A haptic pen hangs on a passive wrist. The same tube serves twice: as the end of the forearm, and as the pen's barrel. Each turns about a thin spindle that enters its mouth.

Distances count from the mouth.

- In the mouth lie, in this order: a bearing 4 x 9 x 4, a 12 mm spacer, a second such bearing, and an angle sensor 9 mm across and 4 long.
- From 30 to 66 mm, a coil of sensor lead needs a bore of at least 9.2 mm.
- The far end lies at 80 mm. In the forearm its last 10 mm are bonded in a 12 mm hole; on the pen a handle with a 12.2 mm bore slides over it.
- A 3 mm stop pin stands out sideways at 3 mm. It meets a pin that circles at 10.5 mm radius, also 3 mm thick.
- Load on the forearm's tube: 30 N across, up to 130 mm ahead of the mouth.
- Keep it light; 40 a year.

The arm's motors carry this tube's weight, so I want a thin wall, and metal only where the pin and the bearings need it. It is turned from 6061-T6 tube.

The mouth is bored 9.02 mm and 24 mm deep: 4 + 12 + 4 + 4 for bearing, spacer, bearing and sensor. Bearings and sensor are bonded in. An 8 mm lip behind stops the sensor. From the far end a 10 mm drill goes 52 mm deep, which makes the room for the coil.

Outside, the barrel is 11.96 mm, a bonding fit in the 12 mm hole. That leaves a wall of 1 mm. Where the forearm's tube leaves its hole, 30 N acts up to 200 mm away: 6,000 N mm / 86 mm³ = 70 MPa, which is safe.

At the mouth a ring 16 mm across gives the stop pin 3.5 mm of wall to be pressed into, and still passes 1 mm inside the circling pin. From there the outside tapers down in two steps.

CAD program (CadQuery, mm):

```python
"""Gimbal tube. The forearm, and the stylus's barrel. The mouth on z = 0 takes the angle sensor and two bearings."""

import cadquery as cq

TUBE_D = 12
TUBE = 80
TUBE_BORE, TUBE_HOLLOW, TUBE_SEAT, TUBE_PIN = 8, (10, 52), 24, 3
PIN_D = 3
WRIST_RING = (16, 7)
WRIST_D = 14
WRIST_LONG = 15
FIT = 0.02  # a bonded bearing's play in its bore; the stop pin is as much oversize, to be pressed in
B684 = (4, 9, 4, 5.6)


def housing(bearing):
    """The bore in which a bearing's outer ring is bonded."""
    return bearing[1] + FIT


def drilled(z, d, depth):
    """A blind hole that ends in the drill's point."""
    return (
        cq.Workplane("XZ", origin=(0, 0, z))
        .polyline([(0, 0), (d / 2, 0), (d / 2, -depth), (0, -depth - 0.3 * d)])
        .close()
        .revolve(360, (0, 0, 0), (0, 1, 0))
    )


r, bore, mouth, (ring_d, ring) = TUBE_D / 2 - 0.02, TUBE_BORE / 2, housing(B684) / 2, WRIST_RING
chamfer = 0.3

tube = (
    cq.Workplane("XZ")
    .polyline([
        (mouth, chamfer),
        (mouth + chamfer, 0),
        (ring_d / 2 - chamfer, 0),
        (ring_d / 2, chamfer),
        (ring_d / 2, ring),
        (WRIST_D / 2, ring + 1),
        (WRIST_D / 2, WRIST_LONG),
        (r, WRIST_LONG + 3),
        (r, TUBE - chamfer),
        (r - chamfer, TUBE),
        (bore, TUBE),
        (bore, TUBE_SEAT),
        (mouth, TUBE_SEAT),
    ])
    .close()
    .revolve(360, (0, 0, 0), (0, 1, 0))
)
tube = tube.cut(drilled(TUBE, *TUBE_HOLLOW))
pin_hole = cq.Workplane("YZ", origin=(0, 0, TUBE_PIN)).circle(PIN_D / 2).extrude(ring_d / 2)
tube = tube.cut(pin_hole)  # for the stop pin

result = tube
```
